This shaft carries a servo motor's rotor and is also its output. Stations are in mm from the flange face, rearward positive.

- -50 to 0: plain customer end, 24 k6, with an M8 centre thread. It takes 1,000 N across at -25, 300 N inward and 43 N m.
- 2.3 to 9.3: lip seal for 30 mm.
- 14 to 30: bearing of 30 mm bore, pressed on from the front past the seal's place. A circlip of 30 by 1.5 mm holds it in front.
- 46 to 168: rotor pack of 34 mm bore with its end rings, pressed on from the rear against a stop at 46.
- 190 to 204: bearing of 20 mm bore.
- 210 to 232: angle sensor of 12.7 mm bore, with a 2 by 2 by 10 mm key centred at 220. A washer 1.1 mm thick and an M12 x 1 nut 6 mm high clamp it.

Top speed is 5,000 rpm. We build 6,000 a year.

Parts go on from both ends, so the diameters fall both ways from a middle shoulder of 39 mm, between 30 and 46. It stops the front bearing on one side and the rotor pack on the other.

The worst section is the grinding relief at the root of the customer end, 23.4 mm across. The side load bends it with 25 N m, or 20 MPa, and 43 N m twists it with 17 MPa; together that is 36 MPa. C45 bears this easily, and it can be hardened under the seal.

The seal's track is 29.9 mm, 0.1 mm under the bearing's bore, so the bearing passes without scratching it. The rotor seat is 34.06 mm for a press fit, and the bearing seats are 0.01 mm oversize. The sensor's seat is 12.69 mm, so the sensor slides on and the key sets its angle.

The shaft is turned from bar, 291 mm long. Seats and track are ground, with reliefs 1.5 mm wide at the shoulders for the wheel.

The part in FreeCAD (millimetres):

```python
"""Shaft."""

import math
import FreeCAD as App
import Part
from FreeCAD import Vector

PITCH = {3: 0.5, 4: 0.7, 5: 0.8, 8: 1.25}
SHEETS = 314
SHEET = 0.35
STACK_AT, STACK_L = 52, SHEETS * SHEET
STACK_END = STACK_AT + STACK_L
CORE_BORE = 34
RING_WEB = 6
END_D, END_L = 24, 50
CENTRE_M, CENTRE_THREAD, CENTRE_DEPTH, CENTRE_SINK, CENTRE_MOUTH = 8, 19, 25, 12.2, (8.4, 6)
K6, SHRINK = 0.01, 0.06  # oversize of a bearing seat and of the rotor seat
RELIEF_W, RELIEF_DEPTH = 1.5, 0.3
FRONT_BEARING, FRONT_BEARING_AT = (30, 62, 16), 14  # 6206
REAR_BEARING, REAR_BEARING_AT = (20, 47, 14), 190  # 6204
SHOULDER_D, NECK_D = 39, 26
TRACK_D = FRONT_BEARING[0] - 0.1  # under the seal, 30 h11, so that the bearing passes it untouched
CIRCLIP_T, CIRCLIP_GROOVE_D, CIRCLIP_GROOVE_W = 1.5, 28.6, 1.6  # DIN 471, 30 x 1.5
CIRCLIP_AT = FRONT_BEARING_AT - CIRCLIP_T
RESOLVER_BORE = 12.7
RESOLVER_L = 22
RESOLVER_AT = 210
RESOLVER_END = RESOLVER_AT + RESOLVER_L
TAIL_M = 12
TAIL_END = 241
KEY_W = 2
KEY_L = 10
KEY_AT = 220
KEY_DEPTH = 1.2


def slope(length, angle):
    return length * math.tan(math.radians(angle))


def section(points):
    """A face in the XZ plane through (x, z)."""
    corners = [Vector(x, 0, z) for x, z in points]
    return Part.Face(Part.makePolygon(corners + corners[:1]))


def turned(points):
    return section(points).revolve(Vector(0, 0, 0), Vector(0, 0, 1), 360)


def drilled(d, depth, tap=False):
    """Section of a blind hole that starts at z = 0 and runs down; a thread is drawn plain, with its tap drill beyond."""
    core = d - PITCH[d] if tap else d
    floor = depth + 2 * PITCH[d] if tap else depth
    steps = [(d / 2, -depth), (core / 2, -depth)] if tap else []
    return [(0, 0), (d / 2, 0), *steps, (core / 2, -floor), (0, -floor - slope(core / 2, 31))]


def blind_hole(d, depth, tap=False):
    return turned(drilled(d, depth, tap))


CLAMP_AT = FRONT_BEARING_AT + FRONT_BEARING[2]
SEAT_FROM, SEAT_TO = STACK_AT - RING_WEB, STACK_END + RING_WEB + 1.5
TAIL_RELIEF = RESOLVER_END - 3
SHAFT_SEATS = [(END_D + K6, 0, -END_L), (FRONT_BEARING[0] + K6, CLAMP_AT, FRONT_BEARING_AT), (CORE_BORE + SHRINK, SEAT_FROM, SEAT_TO),
               (REAR_BEARING[0] + K6, REAR_BEARING_AT, RESOLVER_AT), (RESOLVER_BORE - K6, RESOLVER_AT, TAIL_RELIEF)]
SEAL_TRACK = (TRACK_D, CIRCLIP_AT, 0)
KEY_FLOOR = (RESOLVER_BORE - K6) / 2 - KEY_DEPTH


def shaft_seat(d, shoulder, end, relief=True):
    """From the shoulder to the free end: a relief for the grinding wheel, the seat, a lead-in."""
    r, way = d / 2, math.copysign(1, end - shoulder)
    low = round(r - RELIEF_DEPTH, 1)
    root = [(low, shoulder), (low, shoulder + way * RELIEF_W), (r, shoulder + way * RELIEF_W)] if relief else [(r, shoulder)]
    return root + [(r, end - way * 1.2), (r - 0.6, end)]


def shaft_contour():
    """The front and the rear contour, each from the middle shoulder outward."""
    end, front, core, rear, resolver = (shaft_seat(*seat) for seat in SHAFT_SEATS)
    r = SHOULDER_D / 2
    tail = [(TAIL_M / 2 - 0.8, TAIL_RELIEF), (TAIL_M / 2 - 0.8, TAIL_RELIEF + RELIEF_W), (TAIL_M / 2, TAIL_RELIEF + RELIEF_W)]
    resolver = resolver[:-2] + [(resolver[-2][0], TAIL_RELIEF)]
    edge = CIRCLIP_AT + CIRCLIP_GROOVE_W
    groove = [(CIRCLIP_GROOVE_D / 2, edge), (CIRCLIP_GROOVE_D / 2, CIRCLIP_AT)]
    front = [*front[:-2], (front[-2][0], edge), *groove, *shaft_seat(*SEAL_TRACK, relief=False)]
    return ([(r, CLAMP_AT + 0.5), (r - 0.5, CLAMP_AT), *front, *end],
            [(r, SEAT_FROM - 0.5), (r - 0.5, SEAT_FROM), *core, (NECK_D / 2, SEAT_TO), (NECK_D / 2, REAR_BEARING_AT - 0.5), (NECK_D / 2 - 0.5, REAR_BEARING_AT),
             *rear, *resolver, *tail, (TAIL_M / 2, TAIL_END - 0.8), (TAIL_M / 2 - 0.8, TAIL_END)])


CENTRE_DRILL, TAIL_CENTRE_D = 6.8, 4.5

front, rear = shaft_contour()
shaft = turned([(0, -END_L), *front[::-1], *rear, (TAIL_CENTRE_D / 2, TAIL_END), (0, TAIL_END - slope(TAIL_CENTRE_D / 2, 60))])
neck_root = [e for e in shaft.Edges if isinstance(e.Curve, Part.Circle)
             and abs(e.Curve.Radius - NECK_D / 2) < 1e-4 and abs(e.Curve.Center.z - SEAT_TO) < 1e-4]
shaft = shaft.makeFillet(1, neck_root)

shaft = shaft.cut(turned([(0, -END_L), (CENTRE_SINK / 2, -END_L), (0, -END_L + slope(CENTRE_SINK / 2, 60))]))
for hole in (blind_hole(CENTRE_M, CENTRE_THREAD, True), blind_hole(CENTRE_DRILL, CENTRE_DEPTH), blind_hole(*CENTRE_MOUTH)):
    hole.Placement = App.Placement(Vector(0, 0, -END_L), App.Rotation(Vector(1, 0, 0), 180))
    shaft = shaft.cut(hole)

# keyway of the resolver
w, h = KEY_W / 2, (KEY_L - KEY_W) / 2
a, b = Vector(-w, KEY_FLOOR, KEY_AT - h), Vector(-w, KEY_FLOOR, KEY_AT + h)
c, d = Vector(w, KEY_FLOOR, KEY_AT + h), Vector(w, KEY_FLOOR, KEY_AT - h)
slot = Part.Wire([
    Part.LineSegment(a, b).toShape(),
    Part.Arc(b, Vector(0, KEY_FLOOR, KEY_AT + KEY_L / 2), c).toShape(),
    Part.LineSegment(c, d).toShape(),
    Part.Arc(d, Vector(0, KEY_FLOOR, KEY_AT - KEY_L / 2), a).toShape(),
])
shaft = shaft.cut(Part.Face(slot).extrude(Vector(0, KEY_W, 0)))

result = shaft.removeSplitter()
Part.show(result)
```
